Upper layer of a clean-room wafer aligner's frame. Datum: chuck axis, base's top face; x toward the column; mm.
- Base below: x −57.5 to 244, 115 wide, nose R35. Deck top at 8.
- From base: M3 screws (−40,±42), (44,±51), (148,−49), (92,51.5); 4 mm dowels (8,−50), (215,−50), 5 proud.
- M4 screws pass: (206,−48), (224,−48), (217,51.5), (228,51.5).
- Keep clear: bearing flange Ø78; recess x 69.5–182, y −39.5–46; leads x 182–191, y −20–18; carriage 27 wide on y 36, x 119–205; vacuum fittings at 33°, radius 38–61.5, 7 across flats, axis 2.5 up.
- Access plate, 2 thick, flush, grooved 1 deep beneath to clear the fittings' corners: x 38.3–69.2, y 14.3–45.7; M3 at x 43/64.5, y 19/41.
- Lock bar: M3 (61.25,−44), (95.25,−44).
- Stop pins: Ø4 (57.5,50), Ø5 (211.5,42).
- Motor plate, 50 N belt pull: M4 (201.6,−36), (228.6,−36), (226.6,28); Ø4 pins (202.6,−26), (222.6,−26). Ø17 pulley at (213.6,0), ±3.
- Column sheet, 1 thick, flush at both sides: M3 x 192/235, 3.7 up.
- 300 yearly.

Stop pins, lock bar and motor plate take their places from this plate, so it is milled from 6061, then anodised with its threads and reamed holes masked. Only the column's side holes need a drill jig.

At 8 mm thick it takes blind M3 threads 5.8 mm deep from below, so those screws do not show on top. The front dowel fits a round hole. The rear one, 207 mm away, fits a slot 1 mm longer than wide, so an error in pitch cannot jam it.

The bearing opening is 81 mm, 1.5 mm clear of the flange all round. The carriage slot is 29 mm wide, 1 mm clear each side. The deck narrows by 1 mm a side under the column's sheet. Beside the slot that leaves a 6 mm wall, and the column screw there is tapped right through it.

The access plate's seat is 2 mm deep round a cross-shaped window, which leaves metal at the corners for its four screws. The exposed top edge is rounded to 4 mm.

CAD program (build123d, mm):

```python
"""Deck."""

import math
from dataclasses import dataclass
from build123d import *

UP, DOWN = (0, 0, 1), (0, 0, -1)
NEAR, FAR = (0, -1, 0), (0, 1, 0)
STANDING = (Align.CENTER, Align.CENTER, Align.MIN)
HANGING = (Align.CENTER, Align.CENTER, Align.MAX)
PITCH = {2: 0.4, 2.5: 0.45, 3: 0.5, 4: 0.7, 5: 0.8, 6: 1}
CLEAR = {2: 2.4, 2.5: 2.9, 3: 3.4, 4: 4.5}
CORNER_R = 4  # inside corners of milled pockets
SHEET = 1
PIN_FIT = 0.02  # a dowel's hole is reamed so much under where it is pressed in, and over where it slips


@dataclass
class Holes:
    """A pattern of like holes: their mouths, the way out of them, and how they are finished."""

    name: str
    spots: list
    out: tuple
    d: float
    depth: float
    kind: str = "drill"  # drill, tap or ream
    blind: bool = False
    bore: tuple = (0, 0)  # counterbore: diameter, depth
    sink: float = 0  # countersink: diameter

    @property
    def core(self):
        return round({"drill": self.d, "tap": self.d - PITCH.get(self.d, 0), "ream": round(self.d, 1) - 0.2}[self.kind], 2)

    @property
    def core_depth(self):
        return self.depth + self.blind * {"drill": 0, "tap": 2 * PITCH.get(self.d, 0), "ream": 0.6}[self.kind]


def level(points, z):
    return [(x, y, z) for x, y in points]


def grid(xs, ys):
    return [(x, y) for x in xs for y in ys]


def both(size):
    return (-size, size)


def polar(radius, angle):
    return (radius * math.cos(math.radians(angle)), radius * math.sin(math.radians(angle)))


def shifted(points, dx, dy=0):
    return [(x + dx, y + dy) for x, y in points]


HALF_WIDTH = 57.5
NOSE_R = 35
COLUMN_FRONT, COLUMN_BACK = 184, 244
COLUMN_X = (COLUMN_FRONT + COLUMN_BACK) / 2
SEAM = 19
DECK_T = 8
DECK_EDGE_R = 4
DECK_EDGE_END = 176
DECK_EDGE_PILOT = 2  # radius of the run-out of the rounded edge
DECK_NECK_X = 180  # from here the deck is narrower by the column's sheet
DECK_HOLE_D = 81
RECESS_X = (69.5, 182)
RECESS_Y = (-39.5, 46)
RAIL_SLOT_X, RAIL_SLOT_Y = (116, 207.5), (21.5, 50.5)
CABLE_GAP_X, CABLE_GAP_Y = 192, -22
ACCESS_X, ACCESS_Y = (38, RECESS_X[0]), (14, RECESS_Y[1])
ACCESS_T = 2
ACCESS_SCREWS = grid((43, 64.5), (19, 41))
ACCESS_WINDOW = ((39.5, 46.5, 61, 75), (15.5, 22.5, 37.5, 44.5))  # x and y of a cross between the screws
BELT_PITCH = 2
BELT_TEETH = 286
BIG_TEETH, SMALL_TEETH = 120, 20  # a 300 mm wafer comes to 25 times the inertia of the motor's rotor
BIG_R, SMALL_R = (n * BELT_PITCH / (2 * math.pi) for n in (BIG_TEETH, SMALL_TEETH))
BELT_SPAN = BELT_PITCH * (BELT_TEETH - (BIG_TEETH + SMALL_TEETH) / 2)
MOTOR_X = (BELT_SPAN + math.sqrt(BELT_SPAN**2 - 8 * (BIG_R - SMALL_R) ** 2)) / 4
MOTOR_HOLE_D = 26
MOTOR_SLIDE = 3  # each way, to fit and tension the belt
MOTOR_PLATE_SLOTS = [(-12, -36), (15, -36), (13, 28)]
GUIDE_PIN_X = (-11, 9)
GUIDE_PIN_Y = -26
GUIDE_PIN_D = 4
GUIDE_PINS = grid(GUIDE_PIN_X, [GUIDE_PIN_Y])
PORT_ANGLE = 33
PORT_WAY = [polar(30, PORT_ANGLE), polar(60, PORT_ANGLE)]
PORT_WAY_W, PORT_ROOF = 10, 25.7
HEAD_X = 150  # the sensing line, on the rim of a 300 mm wafer (SEMI M1)
TRAVEL = 50  # to the rim of a 200 mm wafer
SADDLE_TAIL = 59
EAR_X = -40.5
STOP_D = (4, 5)  # front, rear
STOPS = [(HEAD_X + EAR_X - TRAVEL - STOP_D[0] / 2, 50), (HEAD_X + SADDLE_TAIL + STOP_D[1] / 2, 42)]
BAR_X = (47.5, 109)
BAR_Y = -44
BAR_MID = sum(BAR_X) / 2
BAR_SCREWS = grid(both(17), [0])
COLUMN_FOOT_X, COLUMN_FOOT_Z = (-22, 21), -4.3
POST_T = 10
POST_FOOT_SCREWS = (3, 14)
POST_Y = HALF_WIDTH - SHEET - POST_T / 2
DECK_SCREWS = [*grid([-40], both(42)), *grid([44], both(51)), (148, -49), (92, 51.5)]
DECK_TOP_SCREWS = grid((206, 224), [-48])
DECK_DOWELS, DOWEL_DEPTH, DOWEL_SLOT = grid((8, 215), [-50]), 5.5, 1  # the rear one stands in a slot, so much longer than wide
POST_SCREWS = grid([COLUMN_X + x for x in POST_FOOT_SCREWS], [POST_Y])
DECK_HOLES = {h.name: h for h in [
    Holes("base screws", level(DECK_SCREWS, 0), DOWN, 3, 5.8, "tap", True),
    Holes("dowel", level(DECK_DOWELS[:1], 0), DOWN, 4 + PIN_FIT, DOWEL_DEPTH, "ream", True),
    Holes("top screws", level(DECK_TOP_SCREWS + POST_SCREWS, DECK_T), UP, CLEAR[4], DECK_T),
    *[Holes(f"{end} stop pin", level([stop], DECK_T), UP, d - PIN_FIT, DECK_T, "ream") for end, stop, d in zip(("front", "rear"), STOPS, STOP_D)],
    Holes("lock bar", level(shifted(BAR_SCREWS, BAR_MID, BAR_Y), DECK_T), UP, 3, DECK_T, "tap"),
    Holes("access plate", level(ACCESS_SCREWS, DECK_T - ACCESS_T), UP, 3, DECK_T - ACCESS_T, "tap"),
    Holes("motor plate", level(shifted(MOTOR_PLATE_SLOTS, MOTOR_X), DECK_T), UP, 4, DECK_T, "tap"),
    Holes("guide pins", level(shifted(GUIDE_PINS, MOTOR_X), DECK_T), UP, GUIDE_PIN_D - PIN_FIT, DECK_T, "ream"),
    Holes("column, near side", [(COLUMN_X + x, SHEET - HALF_WIDTH, DECK_T + COLUMN_FOOT_Z) for x in COLUMN_FOOT_X], NEAR, 3, 4.8, "tap", True),
    Holes("column, far side", [(COLUMN_X + COLUMN_FOOT_X[1], HALF_WIDTH - SHEET, DECK_T + COLUMN_FOOT_Z)], FAR, 3, 4.8, "tap", True),
    Holes("column, into the rail slot", [(COLUMN_X + COLUMN_FOOT_X[0], HALF_WIDTH - SHEET, DECK_T + COLUMN_FOOT_Z)], FAR, 3, HALF_WIDTH - SHEET - RAIL_SLOT_Y[1], "tap")]}


def mouth(spot, out):
    return Plane(origin=spot, z_dir=out).location


def cut_holes(table):
    for h in table.values():
        with Locations(*[mouth(spot, h.out) for spot in h.spots]):
            Cylinder(h.d / 2, h.depth, align=HANGING, mode=Mode.SUBTRACT)
            if h.core_depth > h.depth:
                Cylinder(h.core / 2, h.core_depth, align=HANGING, mode=Mode.SUBTRACT)
            if h.bore[0]:
                Cylinder(h.bore[0] / 2, h.bore[1], align=HANGING, mode=Mode.SUBTRACT)
            if h.sink:
                Cone(h.d / 2, h.sink / 2, (h.sink - h.d) / 2, align=HANGING, mode=Mode.SUBTRACT)


def block(xs, ys, zs, mode=Mode.ADD):
    with Locations((sum(xs) / 2, sum(ys) / 2, sum(zs) / 2)):
        Box(abs(xs[1] - xs[0]), abs(ys[1] - ys[0]), abs(zs[1] - zs[0]), mode=mode)


def rod(d, z0, z1, mode=Mode.ADD):
    with Locations((0, 0, z0)):
        Cylinder(d / 2, z1 - z0, align=STANDING, mode=mode)


def slab(sketch, z0, z1, mode=Mode.ADD, plane=Plane.XY):
    extrude(plane.offset(z0) * sketch, amount=z1 - z0, dir=plane.z_dir, mode=mode)


def outline(points, radius=0):
    """A polygon with rounded corners; a third figure gives a corner its own radius."""
    with BuildSketch() as sketch:
        Polygon(*[p[:2] for p in points], align=None)
        for x, y, *own in points:
            if r := own[0] if own else radius:
                fillet(sketch.vertices().sort_by_distance((x, y, 0))[0], r)
    return sketch.sketch


def panel(xs, ys, radius=0):
    return outline([(xs[0], ys[0]), (xs[1], ys[0]), (xs[1], ys[1]), (xs[0], ys[1])], radius)


def channel(points, width):
    """A groove with round ends along straight runs."""
    with BuildSketch() as sketch:
        for a, b in zip(points, points[1:]):
            with Locations(((a[0] + b[0]) / 2, (a[1] + b[1]) / 2)):
                SlotCenterToCenter(math.dist(a, b), width, rotation=math.degrees(math.atan2(b[1] - a[1], b[0] - a[0])))
    return sketch.sketch


def spin(outside, inside=None, foot=0):
    """Revolves an outline of (diameter, height) about z, with the height foot at z = 0."""
    inside = inside or [(0, outside[0][1]), (0, outside[-1][1])]
    revolve(Plane.XZ * outline([(d / 2, z - foot) for d, z in outside + inside[::-1]]), Axis.Z)


def base_plan(end):
    return outline([(-HALF_WIDTH, -HALF_WIDTH, NOSE_R), (end, -HALF_WIDTH), (end, HALF_WIDTH), (-HALF_WIDTH, HALF_WIDTH, NOSE_R)])


def access_window():
    (a, b, c, d), (e, f, g, h) = ACCESS_WINDOW
    return outline([(a, f), (b, f), (b, e), (c, e), (c, f), (d, f), (d, g), (c, g), (c, h), (b, h), (b, g), (a, g)], 3.3)


def dowel_slot():
    return channel([(DECK_DOWELS[1][0] + dx, DECK_DOWELS[1][1]) for dx in both(DOWEL_SLOT / 2)], 4 + 2 * PIN_FIT)


def motor_hole():
    return channel([(MOTOR_X - MOTOR_SLIDE, 0), (MOTOR_X + MOTOR_SLIDE, 0)], MOTOR_HOLE_D)


def deck_opening():
    (x0, x1), (y0, y1), (s0, s1), (t0, t1) = RECESS_X, RECESS_Y, RAIL_SLOT_X, RAIL_SLOT_Y
    return outline([(x0, y0), (x1, y0), (x1, CABLE_GAP_Y), (CABLE_GAP_X, CABLE_GAP_Y), (CABLE_GAP_X, t0), (s1, t0), (s1, t1), (s0, t1), (s0, y1, 0), (x0, y1)], CORNER_R)


def access_seat():
    return panel((ACCESS_X[0], ACCESS_X[1] + 3 * CORNER_R), ACCESS_Y, CORNER_R)


def deck_neck(side):
    return panel((DECK_NECK_X, COLUMN_BACK + 10), sorted((side * (HALF_WIDTH - SHEET), side * (HALF_WIDTH + 12))), CORNER_R)


run_out = DECK_EDGE_PILOT + DECK_EDGE_R
with BuildPart() as run_out_cut:  # where the rounded edge ends
    spin([(2 * run_out, DECK_T - DECK_EDGE_R), (2 * run_out, DECK_T)])
    with Locations((0, 0, DECK_T - DECK_EDGE_R)):
        Torus(run_out, DECK_EDGE_R, mode=Mode.SUBTRACT)
with BuildPart() as rear:
    block((DECK_EDGE_END, COLUMN_BACK), both(HALF_WIDTH), (0, DECK_T))
    with Locations(*grid([DECK_EDGE_END], both(HALF_WIDTH + DECK_EDGE_PILOT))):
        add(run_out_cut.part, mode=Mode.SUBTRACT)
    for side in both(1):
        slab(deck_neck(side), 0, DECK_T, Mode.SUBTRACT)
with BuildPart() as deck:
    slab(base_plan(DECK_EDGE_END), 0, DECK_T)
    fillet(deck.edges().group_by(Axis.Z)[-1].sort_by(Axis.X)[:-1], DECK_EDGE_R)
    add(rear.part)
    rod(DECK_HOLE_D, 0, DECK_T, Mode.SUBTRACT)
    slab(deck_opening(), 0, DECK_T, Mode.SUBTRACT)
    slab(motor_hole(), 0, DECK_T, Mode.SUBTRACT)
    slab(access_seat(), DECK_T - ACCESS_T, DECK_T, Mode.SUBTRACT)
    slab(access_window(), 0, DECK_T, Mode.SUBTRACT)
    slab(channel(PORT_WAY, PORT_WAY_W), 0, PORT_ROOF - SEAM, Mode.SUBTRACT)
    slab(dowel_slot(), 0, DOWEL_DEPTH, Mode.SUBTRACT)
    cut_holes(DECK_HOLES)

result = deck.part
```
